Design the flap of a one-way valve in a small air pump. It lies on a flat seat over a 7 mm port and is held by an M3 screw 16 mm from the port's centre. The seat is the floor of a slot 7.2 mm wide, opened out to 14 mm round the port; the slot runs 7 mm past the screw. Above the flap a rigid stop, 7 mm wide, lies flat to 4 mm beyond the screw and then slopes away at 8°. The flap opens and shuts 1,450 times a minute in clean dry air, with 90 kPa across it when shut, and should last 5,000 hours. We need 12,000 a year.

It has to follow 24 strokes a second and close by its own spring, which calls for thin, hard strip: 301 stainless, 0.1 mm, stamped and tumbled to smooth its edges.

The 10 mm head overlaps the port by 1.5 mm all round and leaves 2 mm for air inside the 14 mm relief. The 7 mm tail fits the 7.2 mm slot, so one screw is enough to keep it from turning.

Shut, the head spans the port at about 1.24 × 0.09 × 3.5² / 0.1² = 137 MPa. Open, it lifts some 1.7 mm over the 12 mm from the stop's bend, which gives a gap of π × 7 × 1.7 = 37 mm², about the port's own area. As a plain cantilever the root then sees about 340 MPa. The neck is about 6 mm wide and runs into the head with 3 mm radii. Five thousand hours is 435 million strokes, so fatigue has to be tested.

The part in CadQuery (millimetres):

```python
"""Valve reed. The origin lies on the seat, midway between the screw (-Y) and the port's centre (+Y)."""

import cadquery as cq

VALVE_Y = 8
REED_W, REED_NECK, REED_T, REED_HOLE = 10, 6, 0.1, 3.2
STOP_W = 7
STOP_FLAT = 4
VALVE_TAIL = VALVE_Y + STOP_W / 2

side = [(STOP_W / 2, -VALVE_TAIL), (STOP_W / 2, STOP_FLAT - VALVE_Y), (REED_NECK / 2, VALVE_Y - 3)]
head = cq.Workplane("XY").center(0, VALVE_Y).circle(REED_W / 2).extrude(REED_T)

reed = (
    cq.Workplane("XY")
    .polyline(side + [(-x, y) for x, y in side[::-1]])
    .close()
    .extrude(REED_T)
    .union(head)
)
reed = (
    reed.edges("|Z")
    .edges(cq.selectors.BoxSelector((-REED_W, 0, -1), (REED_W, 5, 1)))
    .fillet(3)
)
reed = reed.edges("|Z").edges("<Y").fillet(0.5)
reed = reed.faces(">Z").workplane(origin=(0, -VALVE_Y, 0)).hole(REED_HOLE)

result = reed
```
